- This is the undriven front support of a two-wheeled toy robot of about 90 g.
- It turns on a fixed steel pin, 1.5 mm in diameter, whose axis is 3.2 mm above the ground.
- It sits between two lugs 4.4 mm apart, in a floor opening 7.2 mm long.
- Load: 0.13 N when driving, 0.9 N if the whole robot tips onto it.
- Motion: rolls at 0.14 m/s. When the robot spins on the spot, the support is dragged along its own axis at about 0.17 m/s.
- Surfaces: tables, paper, mat edges 1 mm high; dust, no lubricant.
- 200,000 a year.

Rolling is easy here; the sideways drag in a spin is what shapes the piece. A cylinder would scrape paper with its edges. This one is a barrel: 6.4 mm across at the crown and 4.4 mm at the ends, so it touches near its middle and slides over small edges.

Acetal slides well on paper and runs dry on steel, so there is no bush. The bore is 1.7 mm, 0.2 mm over the pin, which leaves room for some dust. The length of 3.8 mm gives 0.3 mm to each lug.

It is injection moulded, parted round the crown. The barrel falls away on both sides of that line and needs no other draft outside.

CAD program (build123d, mm):

```python
"""Roller."""

from build123d import *

PLAY = 0.2
ROLLER_W = 3.8
ROLLER_D = 6.4
ROLLER_PIN = (1.5, 8)


def turned(*runs, axis=Axis.Z, angle=360):
    """A body of revolution about z from (radius, z), or about x from (x, radius). A point is a corner, a list of points a smooth curve."""
    place = lambda p: Vector(0, *p) if axis == Axis.Z else Vector(*p, 0)
    runs = [[place(p) for p in (run if isinstance(run, list) else [run])] for run in runs]
    lines = [Edge.make_line(a[-1], b[0]) for a, b in zip(runs, runs[1:] + runs[:1]) if a[-1] != b[0]]
    return Solid.revolve(Face(Wire(lines + [Edge.make_spline(run) for run in runs if len(run) > 1])), angle, axis)


bore, r, w = (ROLLER_PIN[0] + PLAY) / 2, ROLLER_D / 2, ROLLER_W / 2
with BuildPart() as roller:
    add(turned((bore, -w), [(r - 1, -w), (r - 0.25, -w * 0.55), (r, 0), (r - 0.25, w * 0.55), (r - 1, w)], (bore, w)))

result = roller.part
```
